This piece carries a robot arm on a gearhead's shaft. Datum is the arm's rear face; distances run back from it.

- Arm: 48 mm hub, 22 mm pilot bore 3.5 mm deep, three M4 threads and a 3 mm dowel on a 38 mm circle. Seen from the arm and counted anticlockwise from the arm's line, the threads lie at 65, 185 and 305 degrees and the dowel at 5.
- Support bearing: 20 mm bore, from 42 to 49 mm. Touch only its inner ring, which ends at 23.8 mm diameter.
- Shaft: 12 mm, ending at 19 mm. Its 4 mm wide key stands 1.5 mm proud and ends at 25 mm. It lies at 45 degrees, counted the same way.
- Another part on the shaft begins at 52 mm.

Peak torque is 9.6 N m, and about 20 N m in a crash. The bearing sees 300 N. The arm must come off the shaft with hand tools and must not creep along it. Make 30 a year.

Turning gives the one thing that matters most: the 12 mm bore and the 20 mm bearing journal are cut in one chucking. A 23 mm shoulder at 42 mm rests on the bearing's inner ring only. The piece ends at 51.8 mm, 0.2 mm short of its neighbour.

In 6061 the key's flank is the critical place. Over about 25 mm of full key, 20 N m presses it with 20,000/6/(1.5 × 25) = 89 MPa, which the alloy takes. The keyway is broached and runs out into a 17 mm relief. Two M4 set screws through the 25 mm neck press on the key and hold the piece endwise.

The 48 mm flange is 8 mm thick, with 4.2 mm counterbores for the screw heads. A 3 mm long pilot centres the arm, and a dowel hole sets its angle.

CAD program (FreeCAD, mm):

```python
"""Hub adapter. The arm's rear face is z = 0 and distances back from it are negative; X lies along the arm's line."""

import math
import FreeCAD as App
import Part
from FreeCAD import Vector

SLIP = 0.04  # off a turned spigot that is pushed home by hand
LEAD = 0.5  # lead-in chamfer
BREAK = 0.3  # edge break on small pieces
CLEAR = {3: 3.4, 4: 4.5, 6: 6.6, 8: 9}
BRACKET_T = 32
BRACKET_GAP = 42  # from the support bearing's near face to the arm
SUPPORT_ID = 20
KEY_AT = 45  # degrees from the arm's line to the key
VANE_T = 19
VANE_FLOAT = 0.2
GEAR_SHAFT_D = 12
GEAR_COLLAR_Z = 3
KEY = 4
KEYWAY = 1.8
HUB_D = 48
HUB_SCREW = 4
HUB_CIRCLE = 38
HUB_CLOCK = 65
HUB_PILOT_D, HUB_PILOT_L = 22, 3
HUB_DOWEL = 3
FLANGE_T, NECK_D = 8, 25
FLANGE_SINK_D, FLANGE_SINK = 7.5, 4.2
ADAPTER_BORE_L, ADAPTER_RELIEF_D, ABUTMENT_D = 34, 17, 23  # the broach runs out into the relief
KEY_SCREW = 4
KEY_SCREW_Z = (-28, -36)
ADAPTER_L = BRACKET_GAP + BRACKET_T - GEAR_COLLAR_Z - VANE_T - VANE_FLOAT
X, Y, Z = Vector(1, 0, 0), Vector(0, 1, 0), Vector(0, 0, 1)


def polar(radius, angle):
    return radius * math.cos(math.radians(angle)), radius * math.sin(math.radians(angle))


def circle_of(diameter, count, first=0):
    """Points evenly spaced on a pitch circle."""
    return [polar(diameter / 2, first + 360 * k / count) for k in range(count)]


def outline(profile):
    """The points in the XZ plane of a closed turned profile; a corner is (diameter, z) or (diameter, z, chamfer)."""
    corners = [Vector(c[0] / 2, 0, c[1]) for c in profile]
    points = []
    for k, corner in enumerate(corners):
        size = profile[k][2] if len(profile[k]) > 2 else 0
        neighbours = (corners[k - 1], corners[(k + 1) % len(corners)])
        points += [corner + (n - corner).normalize() * size for n in neighbours] if size else [corner]
    return points


def turned(profile):
    """A turned piece, its half section revolved about Z."""
    points = outline(profile)
    section = Part.Face(Part.makePolygon(points + points[:1]))
    return section.revolve(Vector(0, 0, 0), Z, 360)


def keyway():
    """The keyway of the gearhead's shaft, which lies along X."""
    return Part.makeBox(GEAR_SHAFT_D / 2 + KEYWAY, KEY, ADAPTER_L, Vector(0, -KEY / 2, -ADAPTER_L))


def drill(place, diameter, depth):
    """The cutter for a hole down from a place."""
    cutter = Part.makeCylinder(diameter / 2, depth, Vector(0, 0, -depth))
    return cutter.transformed(place.toMatrix())


def radial(radius, angle, z):
    """A place on a cylinder about Z, facing outward."""
    turn = App.Placement(Vector(0, 0, 0), App.Rotation(Z, angle))
    return turn * App.Placement(Vector(radius, 0, z), App.Rotation(Y, 90))


HUB_ADAPTER = [
    (SUPPORT_ID, -ADAPTER_L, 1), (SUPPORT_ID, -BRACKET_GAP), (ABUTMENT_D, -BRACKET_GAP), (NECK_D, -BRACKET_GAP + 1), (NECK_D, -FLANGE_T),
    (HUB_D, -FLANGE_T, LEAD), (HUB_D, 0, BREAK), (HUB_PILOT_D - SLIP, 0), (HUB_PILOT_D - SLIP, HUB_PILOT_L, LEAD), (ADAPTER_RELIEF_D, HUB_PILOT_L),
    (ADAPTER_RELIEF_D, ADAPTER_BORE_L - ADAPTER_L), (GEAR_SHAFT_D, ADAPTER_BORE_L - ADAPTER_L), (GEAR_SHAFT_D, -ADAPTER_L, LEAD),
]
HUB_SCREWS = circle_of(HUB_CIRCLE, 3, HUB_CLOCK)
HUB_DOWEL_AT = polar(HUB_CIRCLE / 2, HUB_CLOCK - 60)

adapter = turned(HUB_ADAPTER)
for x, y in HUB_SCREWS:
    place = App.Placement(Vector(x, y, -FLANGE_T), App.Rotation(X, 180))
    adapter = adapter.cut(drill(place, CLEAR[HUB_SCREW], FLANGE_T))
    adapter = adapter.cut(drill(place, FLANGE_SINK_D, FLANGE_SINK))
adapter = adapter.cut(drill(App.Placement(Vector(*HUB_DOWEL_AT, 0), App.Rotation()), HUB_DOWEL + SLIP, FLANGE_T))
adapter = adapter.cut(keyway().rotated(Vector(0, 0, 0), Z, KEY_AT))
for z in KEY_SCREW_Z:
    adapter = adapter.cut(drill(radial(NECK_D / 2, KEY_AT, z), KEY_SCREW, NECK_D / 2))

result = adapter.removeSplitter()
Part.show(result)
```
